- Needed: the moving seat of a breaker's closing springs. A lever's two rollers push it 32 mm rearward to charge them; it drives the lever back in milliseconds.
- Datum: the face under the rollers, discharged. The fixed spring seat lies 91 mm behind it, with a centring washer 2.5 mm proud.
- Two nested springs: outer Ø42, bore 31; inner Ø29, bore 21.8. Together they push with 0.4 to 1.7 kN.
- A fixed guide rod, Ø14, reaches 52 mm forward from the seat. A Ø4 pin crosses it 46 mm ahead of the seat and stands out to 10 mm from the axis, on one side only.
- That pin must hold the preloaded springs together before they are built in.
- Rollers: Ø20, 6.6 mm wide, centred 7.6 mm to each side. They wander from 7 mm below the axis to 4 mm above it.
- 3,000 operations, greased; 2,000 a year.

Turned from one bar, this part is a wear plate, two spring seats and a guide bush. At full charge each roller presses with 850 N on a line 6 mm long between its chamfers, about 720 MPa of contact pressure. The face is therefore case hardened and ground, on 16MnCr5.

The flange, Ø42 x 5 mm, carries the outer spring, and a spigot of Ø30 centres it. The inner spring sits on the spigot's end, round a sleeve of Ø21. That keeps the two springs apart at this end.

The rollers push off centre, which tilts the plunger. Its reamed bore slides on the guide rod, over 16 mm when discharged and about 47 mm when charged, when the force is greatest. The sleeve ends 55 mm behind the face: at full travel it stops 1.6 mm short of the rear washer, and the rod about 1 mm short of the bore's floor.

A slot 5 mm wide runs along one side of the sleeve. The rod's pin travels in it, and at the slot's end it holds the 0.4 kN of preload until the pack is in place.

The part in FreeCAD (millimetres):

```python
"""Spring plunger."""

import FreeCAD as App
import Part
from FreeCAD import Vector

SPRING_ROD_D = 14
PLUNGER_BORE_Y = (6, 55)
KEEPER_SLOT_W = 5
KEEPER_SLOT_Y = (12, 45)
PLUNGER_FLANGE, PLUNGER_SLEEVE, SPRING_SPIGOT = (42, 5), 21, (30, 2.5)

Y_AXIS = Vector(0, 1, 0)


def turn(start, *steps, lead=0.4):
    """Stacks steps (diameter, end) along the y axis from start on, with a chamfer at both ends."""
    cylinders, at = [], start
    for diameter, end in steps:
        cylinders.append(Part.makeCylinder(diameter / 2, end - at, Vector(0, at, 0), Y_AXIS))
        at = end
    body = cylinders[0].multiFuse(cylinders[1:]).removeSplitter()
    rims = [e for e in body.Edges
            if abs(e.CenterOfMass.y - start) < 1e-4 or abs(e.CenterOfMass.y - at) < 1e-4]
    return body.makeChamfer(lead, rims)


def slot(start, end, width, height):
    """A slot along y between the centres of its round ends, raised from z = 0."""
    r = width / 2
    outline = Part.Wire([
        Part.LineSegment(Vector(r, start, 0), Vector(r, end, 0)).toShape(),
        Part.Arc(Vector(r, end, 0), Vector(0, end + r, 0), Vector(-r, end, 0)).toShape(),
        Part.LineSegment(Vector(-r, end, 0), Vector(-r, start, 0)).toShape(),
        Part.Arc(Vector(-r, start, 0), Vector(0, start - r, 0), Vector(r, start, 0)).toShape(),
    ])
    return Part.Face(outline).extrude(Vector(0, 0, height))


def make_spring_plunger():
    """The storage lever's rollers run on its face; its spigot centres the outer spring and seats the inner one.
    The rod's pin runs in its slot, and holds the preloaded pack together outside the mechanism."""
    (rim, flange), (spigot, high) = PLUNGER_FLANGE, SPRING_SPIGOT
    piece = turn(0, (rim, flange), (spigot, flange + high), (PLUNGER_SLEEVE, PLUNGER_BORE_Y[1]))
    bottom, top = PLUNGER_BORE_Y
    piece = piece.cut(Part.makeCylinder(SPRING_ROD_D / 2, top - bottom, Vector(0, bottom, 0), Y_AXIS))
    return piece.cut(slot(*KEEPER_SLOT_Y, KEEPER_SLOT_W, rim))


result = make_spring_plunger()
Part.show(result)
```
